- Pressed by a fingertip, it frees a plastic tube from a ring of spring teeth. The tube, 3.9 to 4.1 mm, runs through it.
- Datum: the outer face of a fixed brass sleeve, 9.4 mm across; depths count inward.
- Sleeve: 6.1 mm bore to 1.6 mm, then 6.9 mm to its end at 3.35 mm. The button must stay in it, with or without a tube.
- Teeth: six, each 1 mm wide, on a flat ring at 3.55 mm. They lean inward at 65°, from 6.5 mm diameter to tips of 3.7 mm at about 5.3 mm deep. They push the button back.
- At rest it mustn't touch the teeth.
- Indoors, 5 to 60 °C. Volume 40,000 a year.

To stay in the sleeve the button needs barbs, and to get in they must fold. Two crossed 0.8 mm slits split the shank into four springy fingers, with barbs 6.5 mm across that catch 0.2 mm on each side behind the 6.1 mm bore. With a tube in the 4.2 mm hole the fingers can fold by 0.15 mm at most, so the button can't be pulled off then.

With 0.6 mm slits and 6.6 mm barbs the button would jam on its way in. To pass the 6.1 mm bore, the barbs' corners would each have to move 0.24 mm towards the middle of a slit. The fingertips, 4.6 mm from the head against the barbs' 2.7 mm, would then move at least 0.40 mm, but they'd meet at 0.30 mm. With 0.8 mm slits and 6.5 mm barbs the corners move 0.18 mm. The tips then need 0.31 to 0.38 mm and have 0.40 mm, and the barbs still catch 0.2 mm on each side, more than the 0.15 mm that a tube lets them fold. The tips may have only 0.02 mm to spare, so pushing the button in is also to be tried on first samples.

Acetal springs well and slides on brass, and a mould with two slides forms the neck behind the barbs.

The head, 9.2 mm across and 1.5 mm thick, stands 1.1 mm off the sleeve at rest and stops on it. The nose then moves from 3.5 to 4.6 mm deep. It is slim, 5.2 mm down to 4.8 mm, so it meets the teeth further from their roots, where they bend more easily. The slits are narrower than a tooth. How far the teeth clear the tube is a small margin, to be tried on first samples.

The model, in CadQuery:

```python
"""Release button. z = 0 is the underside of its head."""

import cadquery as cq

LEAD_IN = 0.3
TUBE_BORE = 4.2  # for 4 mm air tube
SLEEVE_RIM = 0.5
SLEEVE_CATCH = 1.1
BUTTON_D, BUTTON_HEAD, BUTTON_EDGE_R, BUTTON_TRAVEL = 9.2, 1.5, 0.6, 1.1
BUTTON_SHANK_D, BUTTON_LENGTH = 5.9, 4.6  # the nose meets the teeth after half its travel; pushed home, it lifts them off the tube
BUTTON_TIP_D, BUTTON_NOSE_D, BUTTON_NOSE = 4.8, 5.2, 0.8
BARB_D, BARB_AT, BARB_LAND = 6.5, BUTTON_TRAVEL + SLEEVE_RIM + SLEEVE_CATCH, 0.2
BUTTON_SLIT = 0.8  # four slits make the shank a sprung collet, wide enough for the barbs to fold through the sleeve


def half_section(*corners):
    """The half section of a round piece, from (diameter, z) corners."""
    return cq.Workplane("XZ").polyline([(d / 2, z) for d, z in corners]).close()


shank = half_section((0, 0), (BUTTON_SHANK_D, 0), (BUTTON_SHANK_D, -BARB_AT), (BARB_D, -BARB_AT), (BARB_D, -BARB_AT - BARB_LAND),
                     (BUTTON_NOSE_D, BUTTON_NOSE - BUTTON_LENGTH), (BUTTON_TIP_D, -BUTTON_LENGTH),
                     (0, -BUTTON_LENGTH)).revolve(360, (0, 0), (0, 1))

button = (
    cq.Workplane("XY")
    .circle(BUTTON_D / 2)
    .extrude(BUTTON_HEAD)
    .faces(">Z")
    .edges()
    .fillet(BUTTON_EDGE_R)
    .union(shank)
    .faces(">Z")
    .workplane()
    .hole(TUBE_BORE)
    .faces(">Z")
    .edges(cq.selectors.RadiusNthSelector(0))
    .chamfer(LEAD_IN)
)

slit = cq.Workplane("XY", origin=(0, 0, -BUTTON_LENGTH)).box(BUTTON_D, BUTTON_SLIT, BUTTON_LENGTH, centered=(True, True, False))
for turn in (0, 90):
    button = button.cut(slit.rotate((0, 0, 0), (0, 0, 1), turn))

result = button
```
